Needed: the piece that ties the tops of a robot's two mast posts together and steadies the upper end of its lift screw. Datum: the screw's axis and the posts' top faces; "back" is towards the posts.

- Posts: 40 × 80 mm, centred 70 mm to each side, from 4 to 84 mm back. Each has two M8 threads, 28 and 62 mm back.
- The screw's top bearing, 26 mm across and 8 mm wide, is already on the screw and starts level with the post tops. It must be free to slide as the screw warms. The screw ends 10 mm above the post tops.
- A rubber buffer with an M6 stud hangs 45 mm to the right and 29 mm forward. The lift can hit it with 900 N.
- A flat sheet cap lies on top, held by two M4 screws 30 mm to each side and 65 mm back.
- 100 a year.

A flat plate covers all of this, milled from 6061-T6 in two set-ups and anodised. It measures 184 × 130 mm, enough to cover both posts and reach forward past the buffer.

Its 12 mm thickness follows from the screw, which stands 10 mm above the posts and so stays 2 mm short of the cap. The M8 screws are countersunk, because the cap lies flat on the plate.

The bearing's bore is 26 H7, measured after anodising, right through with no shoulder, so the outer ring can slide. Its 0.5 mm lead-in is on the underside: the plate is let down over a bearing that is already in place.

A hit on the buffer pushes the plate up off the posts' front edges, so it bends about the front M8 screws: 900 N × 57 mm = 51 N m. Carried by half the plate less a countersink, 74 mm wide, that is about 29 MPa; 6061-T6 yields at 240 MPa or more.

The part in build123d (millimetres):

```python
"""Mast crown. Its underside, on the posts' tops, is z = 0; the screw's axis is at y = -50, and back is +y."""

from build123d import *

SIDES = (-1, 1)
UP = (0, 0, 1)
DOWN = (0, 0, -1)
CLEAR = {3: 3.4, 4: 4.5, 5: 5.5, 6: 6.6, 8: 9}  # ISO 273 medium clearance holes
B6000 = (10, 26, 8)
LEAD_IN = 0.5  # chamfer of the fitting bores
POST = (40, 80)
POST_X = 70
POST_Y = -46
POST_CORES = (24, 58)
CROWN_T = 12
RAIL_H = 28
SCREW_Y = -50
CARRIAGE_T = 10
BUFFER_X = 45
CARRIAGE_Y = POST_Y - RAIL_H - CARRIAGE_T
CHAIN_Y = CARRIAGE_Y + CARRIAGE_T / 2


def on(point, way, across=None):
    """The place at a point whose z runs along way."""
    return Location(Plane(origin=point, x_dir=across, z_dir=way))


def holes(points, face, d, depth):
    """Holes into a face that looks along face."""
    with Locations(*[on(p, face) for p in points]):
        Cylinder(d / 2, depth, align=(Align.CENTER, Align.CENTER, Align.MAX), mode=Mode.SUBTRACT)


def seat(point, face, d, depth, chamfer=LEAD_IN):
    """A fitting bore with its lead-in."""
    holes([point], face, d, depth)
    with Locations(on(point, face)):
        Cone(d / 2, d / 2 + chamfer, chamfer, align=(Align.CENTER, Align.CENTER, Align.MAX), mode=Mode.SUBTRACT)


def countersunk(points, face, d, depth):
    """Clearance holes for ISO 10642 screws."""
    holes(points, face, CLEAR[d], depth)
    with Locations(*[on(p, face) for p in points]):
        Cone(d / 2, 1.12 * d, 0.62 * d, align=(Align.CENTER, Align.CENTER, Align.MAX), mode=Mode.SUBTRACT)


def rounded(plane, size, radius, *middles):
    with BuildSketch(plane) as sketch:
        with Locations(*middles or [(0, 0)]):
            RectangleRounded(size[0], size[1], radius)
    return sketch.sketch


POST_BOLTS = [(s * POST_X, POST_Y + v) for s in SIDES for v in POST_CORES]
CROWN_SCREWS = [(s * 30, 15) for s in SIDES]

with BuildPart() as crown:
    extrude(rounded(Plane.XY, (2 * POST_X + POST[0] + 4, 130), 8, (0, POST_Y + POST[1] + 2 - 65)), CROWN_T)
    countersunk([(*p, CROWN_T) for p in POST_BOLTS], UP, 8, CROWN_T)
    seat((0, SCREW_Y, 0), DOWN, B6000[1], CROWN_T)  # it is let down over the top bearing, which floats in it
    holes([(BUFFER_X, CHAIN_Y)], DOWN, 6, CROWN_T)
    holes(CROWN_SCREWS, DOWN, 4, CROWN_T)

result = crown.part
```
